- Stagehands push a 78 kg stage robot by this part, with up to 100 N fore and aft, at a height between 650 and 800 mm.
- Datum: centre line, the floor it rolls on, and y running back from a line 28 mm ahead of the leg axes.
- It stands in an open steel box whose side walls are 544 mm apart inside. M5 screws come through each wall at (y, height) 278, 262; 278, 160; 454, 295 and 454, 160. The box's bottom is 135 mm high.
- Tabs on the walls, 20 mm long, at y 337 and 401 and about 300 mm high, must stay free. The part is lowered past them.
- Lids 538 mm wide lift out between its sides.
- Two upright tubes, 32 mm across, pass through at x ±102, y 370, and must not be touched.
- 10 a year.

A single strip of 2.5 mm steel, 208 mm wide, goes up one wall, across at 722 mm and down the other. The lids leave 3 mm a side, so 2.5 mm sheet still clears them by 0.5 mm.

The laser cuts the flat strip, and the two shoulders are rolled to a 35 mm inside radius, which leaves no sharp corner at hand height. An opening 144 mm wide runs from the bottom edge up to 365 mm. It lets the hoop drop past the tabs and leaves two 32 mm legs a side, each centred on its screws.

Pushed with 100 N at the top, each side takes 23 N m about its upper screws. Over the 176 mm between its legs that is 130 N along each leg. The push also bends the legs between the opening's top and the screws, which makes about 8 MPa in all beside a screw hole. Clinch nuts sit in 6.4 mm holes, so the screws go in from outside. The tubes pass through 36 mm holes with 2 mm all round.

The model, in build123d:

```python
"""Hoop."""

from functools import cache
from build123d import *

LEFT = (1, 0, 0)
BACK = (0, 1, 0)
UP = (0, 0, 1)
FLOOR_Z = 131
FLOOR_T = 4
BOX_X = 275
BOX_T = 3
HOOP_Y, HOOP_Z, HOOP_R, HOOP_T, HOOP_LEG, HOOP_ARCH_Z = (262, 470), 722, 35, 2.5, 32, 365
HOOP_SCREWS, CLINCH_HOLE = [(278, 262), (278, 160), (454, 295), (454, 160)], 6.4
EDGE_BREAK = 0.3  # the platform's sheets have their cut edges brushed off before the coat
LEG_X = 102
STAY_D = 32
STAY_Y = 370
UNDER = (Align.CENTER, Align.CENTER, Align.MAX)
FAR = 400


def seat(at, way=UP, x=None):
    """A place whose z points along way."""
    return Location(Plane(at, z_dir=way, x_dir=x))


def outline(points, plane=Plane.XY):
    """A polygon; a third number rounds that corner."""
    with BuildSketch(plane) as sketch:
        Polygon(*(p[:2] for p in points), align=None)
        for x, y, radius in (p for p in points if len(p) > 2):
            fillet(sketch.vertices().sort_by_distance((x, y, 0))[0], radius)
    return sketch.sketch


def prism(points, axis, start=-FAR, end=FAR, grow=0):
    """An outline drawn out along "x" (points are y, z), "y" (x, z) or "z" (x, y)."""
    plane, way = {"x": (Plane.YZ.offset(start), LEFT), "y": (Plane.XZ.offset(-start), BACK), "z": (Plane.XY.offset(start), UP)}[axis]
    face = outline(points, plane).face()
    return Solid.extrude(Face(face.outer_wire().offset_2d(grow)) if grow else face, Vector(way) * (end - start))


def holes(d, depth, points, way=UP):
    """Holes into a face that looks along way."""
    with Locations(*(seat(p, way) for p in points)):
        Cylinder(d / 2, depth, align=UNDER, mode=Mode.SUBTRACT)


def folded(points, t, plane):
    """The section of a bent sheet: points along its outside, turning left, each bend with its inner radius."""
    ways = [(Vector(b[:2]) - Vector(a[:2])).normalized() for a, b in zip(points, points[1:])]
    inward = [Vector(-w.Y, w.X) for w in (ways[0], *ways, ways[-1])]
    inner = [Vector(p[:2]) + (a + b) * (t / (1 + a.dot(b))) for p, a, b in zip(points, inward, inward[1:])]
    return outline([(*p[:2], *(r + t for r in p[2:])) for p in points] + [(q.X, q.Y, *p[2:]) for p, q in zip(points, inner)][::-1], plane)


def break_edges(sheet, t, size):
    """Both edges of each cut through a sheet t thick, screw holes apart. Size 0 leaves it as the laser cuts it."""
    across = lambda edge: abs(edge.length - t) < 1e-3
    cuts = [face for face in sheet.faces() if any(map(across, face.edges()))]
    if size:
        chamfer([edge for face in cuts for edge in face.edges() if not across(edge) and not (edge.is_closed and edge.radius < 6)], size)


BOX_INSIDE, RAIL_Z = BOX_X - BOX_T, FLOOR_Z + FLOOR_T
HOOP_LINE = [(BOX_INSIDE, RAIL_Z + 5), (BOX_INSIDE, HOOP_Z, HOOP_R), (-BOX_INSIDE, HOOP_Z, HOOP_R), (-BOX_INSIDE, RAIL_Z + 5)]


@cache
def make_hoop(edge=EDGE_BREAK):
    front, rear = HOOP_Y
    with BuildPart() as hoop:
        extrude(folded(HOOP_LINE, HOOP_T, Plane.XZ.offset(-front)), rear - front, dir=BACK)
        add(prism([(front + HOOP_LEG, 0), (rear - HOOP_LEG, 0), (rear - HOOP_LEG, HOOP_ARCH_Z, 25), (front + HOOP_LEG, HOOP_ARCH_Z, 25)], "x"), mode=Mode.SUBTRACT)
        holes(CLINCH_HOLE, 2 * BOX_X, [(BOX_X, *p) for p in HOOP_SCREWS], LEFT)
        holes(STAY_D + 4, HOOP_T, [(s * LEG_X, STAY_Y, HOOP_Z) for s in (1, -1)])
        break_edges(hoop, HOOP_T, edge)
    return hoop.part


result = make_hoop()
```
